A centrifugal brake on a satellite turns in an open drum, which needs a lid.

Datum: the brake's axis, on the drum's face.
1. The drum is 68 mm inside; its outside is a 76 mm square with 12 mm corner radii.
2. It has two M3 threads, at (-30, 30) and (30, -30).
3. The highest turning part, a screw head, stays 1.1 mm below the face.
4. A small spring, 6 mm across, stands in a hole at (-27, -32.6) and pushes outward on the lid with 14 N.
5. Air must get out during launch.
6. Eight are needed a year.

Nothing inside reaches the drum's face, so the lid can be flat, and I cut it by laser from 6061 sheet with no second operation. It takes the drum's own outline, so it covers the spring's hole near the corner and leaves no edge standing out.

The spring decides the thickness. It pushes 42 mm away from the line between the two screws, which makes 590 N·mm. Along that line about 83 mm of plate is left beside the holes; at 2 mm thick its section modulus is 55 mm³, so the stress is 11 MPa. One millimetre would also be strong enough, but would bend eight times as far and relax the spring.

Two 3.4 holes pass the screws, and an 8 hole on the axis vents the drum.

The part in build123d (millimetres):

```python
"""Drum cover."""

from functools import cache
from math import cos, radians, sin
from build123d import *

CLEAR = {3: 3.4, 4: 4.5, 5: 5.5, 6: 6.6}
MODULE = 0.6
WHEEL_TEETH = 144
PINION_TEETH = 18
DRUM_W = 76
DRUM_CORNER = 12
COVER_T = 2
DOWN = (Align.CENTER, Align.CENTER, Align.MAX)
FLIP = Rot(180, 0, 0)


def polar(r, angle, y=0):
    """The point r out and y across, turned by angle."""
    a = radians(angle)
    return r * cos(a) - y * sin(a), r * sin(a) + y * cos(a)


def circle_of(pcd, count, first=0):
    return [polar(pcd / 2, first + 360 * k / count) for k in range(count)]


def level(z, points, up=True):
    """Places on a face at height z that looks up or down."""
    return [Pos(x, y, z) * (Location() if up else FLIP) for x, y in points]


def drill(places, d, depth):
    with Locations(*places):
        Cylinder(d / 2, depth, align=DOWN, mode=Mode.SUBTRACT)


BRAKE_Y = MODULE * (WHEEL_TEETH + PINION_TEETH) / 2
COVER_SCREWS = [(x, BRAKE_Y + y) for x, y in circle_of(DRUM_W + 9, 2, 135)]


def drum_outline():
    with BuildSketch() as outline:
        with Locations((0, BRAKE_Y)):
            RectangleRounded(DRUM_W, DRUM_W, DRUM_CORNER)
    return outline.sketch


@cache
def make_drum_cover():
    """Shuts the drum, and backs the small spring near its corner. The brake's axis is at x = 0, y = 48.6, and the drum's face at z = 2."""
    with BuildPart() as cover:
        extrude(drum_outline(), amount=COVER_T)
        drill(level(COVER_T, [(0, BRAKE_Y)]), 8, COVER_T)  # vent
        drill(level(COVER_T, COVER_SCREWS), CLEAR[3], COVER_T)
    return cover.part


result = make_drum_cover()
```
